Fixed core of a drone's hanging rotor motor. It also closes the pod above against rain and cools the speed controller. 400 a year.

Datum: rotor axis, z up from the arm's axis (mm).
- Pod: bore 66.6, outside 69, lower rim z −25. Four M3 screws come down at radius 22, at 45° to the arm.
- Controller: 60 mm disc on a 0.5 pad at z −25; M2.5 screws at radius 26.8, at 45° and 225°. Plug pins stick out below at (9.1, −9.3), 5 apart. Three phase leads pass at radius 24, at −90°, 0° and 90°.
- Stator: bore 20, z −44 to −34.
- Shaft bearings: 15 x 5, lower faces at z −47 and −31. A wave washer, 0.9 high when fitted, preloads the upper one from below.
- Spinning bell: rim at z −31, 69 across.

The shaft pushes up with 55 N; peak torque is 1.8 N m.

Stator, bearings and pod must share one axis, so the base is one turned piece of 6061-T6, which also carries the controller's heat to the outside air.

A 20 mm tube holds the stator outside and the bearings inside. The lower bearing is pressed against a shoulder of 13 mm bore, which takes the 55 N of thrust. The upper seat is a sliding fit, so the wave washer can preload it.

The flange is a ring 70 mm across and 5 mm thick. It ends 1 mm above the bell's rim. Four M3 threads run through its full thickness; the torque puts only 1.8/(4 x 0.022) = 20 N on each. Between them, pockets 3.5 mm deep leave a 1.5 mm web and save about 12 g.

A lip fits into the pod, with a groove for a 1 mm O-ring squeezed by a fifth. The controller lies inside this lip, in a 62 mm recess. A 1.5 mm deep slot clears its plug pins, and 4 mm holes pass the phase leads, to be potted.

The part in build123d (millimetres):

```python
"""Motor base."""

import math
from build123d import *

POD_BOTTOM = -25
POD_BORE = 66.6
MOTOR_SCREW_R = 22
RING_D, RING_BOTTOM = 70, -30
BASE_LIP, BASE_RECESS, BASE_SEAL_D, BASE_SEAL_Z = -21.5, 62, 65, -23.4
BEARING_D = 15
BEARING_W = 5
BEARING_ZS = (-31, -47)
PRELOAD = (14.6, 12, 0.9)  # wave washer under the upper bearing, which slides in its seat
STATOR_BORE = 20
STACK = 10
STATOR_Z = -44
BASE_POCKET_W, BASE_POCKET_ARC, BASE_POCKET_DEPTH, PHASE_R, PHASE_HOLE_D = 14, 32, 3.5, 24, 4
PLUG_RELIEF = (6, 1.5)
ESC_SCREW_R = 26.8
ESC_POWER = (9.1, -9.3)
XT30 = (5, 11)
DOWN = (Align.CENTER, Align.CENTER, Align.MAX)


def sin(angle):
    return math.sin(math.radians(angle))


def cos(angle):
    return math.cos(math.radians(angle))


def tan(angle):
    return math.tan(math.radians(angle))


def circle_of(radius, count, start=0):
    return [(radius * cos(start + 360 * k / count), radius * sin(start + 360 * k / count)) for k in range(count)]


def corners(points):
    """Each corner (x, y) as its points: one if it is sharp, two with a chamfer (x, y, size), three with a radius (x, y, -radius)."""
    result = []
    for before, (x, y, *size), after in zip(points[-1:] + points[:-1], points, points[1:] + points[:1]):
        p = Vector(x, y)
        a, b = (Vector(*before[:2]) - p).normalized(), (Vector(*after[:2]) - p).normalized()
        if not size:
            result.append([p])
        elif size[0] > 0:
            result.append([p + a * size[0], p + b * size[0]])
        else:
            half, r = a.get_angle(b) / 2, -size[0]
            result.append([p + a * r / tan(half), p + (a + b).normalized() * (r / sin(half) - r), p + b * r / tan(half)])
    return result


def outline(points):
    """A flat face through corners."""
    spots, edges = corners(list(points)), []
    for here, following in zip(spots, spots[1:] + spots[:1]):
        if len(here) > 1:
            edges.append(Edge.make_line(*here) if len(here) == 2 else Edge.make_three_point_arc(*here))
        if (following[0] - here[-1]).length > 1e-6:
            edges.append(Edge.make_line(here[-1], following[0]))
    face = Face(Wire(edges))
    return face if face.normal_at().Z > 0 else -face


def lathe_section(points):
    return Plane.XZ * outline(points)


def bore(places, diameter, depth):
    """Flat-bottomed holes, down the z of each place."""
    with Locations(*places):
        Cylinder(diameter / 2, depth, align=DOWN, mode=Mode.SUBTRACT)


MOTOR_SCREWS = circle_of(MOTOR_SCREW_R, 4, 45)
ESC_SCREWS = circle_of(ESC_SCREW_R, 2, 45)
PHASES = circle_of(PHASE_R, 4, -90)[:3]


def at_height(z, spots):
    return [Pos(x, y, z) for x, y in spots]


TUBE_FOOT, PRELOAD_Z = BEARING_ZS[1], BEARING_ZS[0] - PRELOAD[2]
SEAT_R, FLOAT_R = (BEARING_D - 0.012) / 2, (BEARING_D + 0.01) / 2  # N7 below, H7 above
BASE_PROFILE = [
    (BASE_RECESS / 2, BASE_LIP), (POD_BORE / 2 - 0.03, BASE_LIP, 0.4), (POD_BORE / 2 - 0.03, BASE_SEAL_Z + 0.65), (BASE_SEAL_D / 2, BASE_SEAL_Z + 0.65),
    (BASE_SEAL_D / 2, BASE_SEAL_Z - 0.65), (POD_BORE / 2 - 0.03, BASE_SEAL_Z - 0.65), (POD_BORE / 2 - 0.03, POD_BOTTOM), (RING_D / 2, POD_BOTTOM, 0.4),
    (RING_D / 2, RING_BOTTOM, 0.4), (STATOR_BORE / 2 + 1.5, RING_BOTTOM), (STATOR_BORE / 2 + 1.5, STATOR_Z + STACK), (STATOR_BORE / 2 - 0.02, STATOR_Z + STACK),
    (STATOR_BORE / 2 - 0.02, TUBE_FOOT, 0.5), (SEAT_R, TUBE_FOOT, 0.3), (SEAT_R, TUBE_FOOT + BEARING_W), (BEARING_D / 2 - 1, TUBE_FOOT + BEARING_W),
    (BEARING_D / 2 - 1, PRELOAD_Z), (FLOAT_R, PRELOAD_Z), (FLOAT_R, POD_BOTTOM, 0.3), (BASE_RECESS / 2, POD_BOTTOM)]


def base_pockets():
    with BuildSketch() as pockets:
        for k in range(4):
            SlotArc(Edge.make_circle(MOTOR_SCREW_R + 1, start_angle=90 * k - BASE_POCKET_ARC / 2, end_angle=90 * k + BASE_POCKET_ARC / 2), BASE_POCKET_W)
    return pockets.sketch


def plug_relief():
    """Room under the pins of the speed controller's supply plug."""
    with BuildSketch() as relief:
        with Locations(ESC_POWER):
            SlotCenterToCenter(XT30[0], PLUG_RELIEF[0])
    return relief.sketch


with BuildPart() as base:
    revolve(lathe_section(BASE_PROFILE), Axis.Z)
    extrude(Pos(0, 0, RING_BOTTOM) * base_pockets(), BASE_POCKET_DEPTH, dir=(0, 0, 1), mode=Mode.SUBTRACT)
    web = POD_BOTTOM - RING_BOTTOM
    bore(at_height(POD_BOTTOM, MOTOR_SCREWS), 3, web)
    bore(at_height(POD_BOTTOM, ESC_SCREWS), 2.5, web)
    bore(at_height(POD_BOTTOM, PHASES), PHASE_HOLE_D, web)  # phase leads, potted
    extrude(Pos(0, 0, POD_BOTTOM) * plug_relief(), -PLUG_RELIEF[1], mode=Mode.SUBTRACT)

result = base.part
```
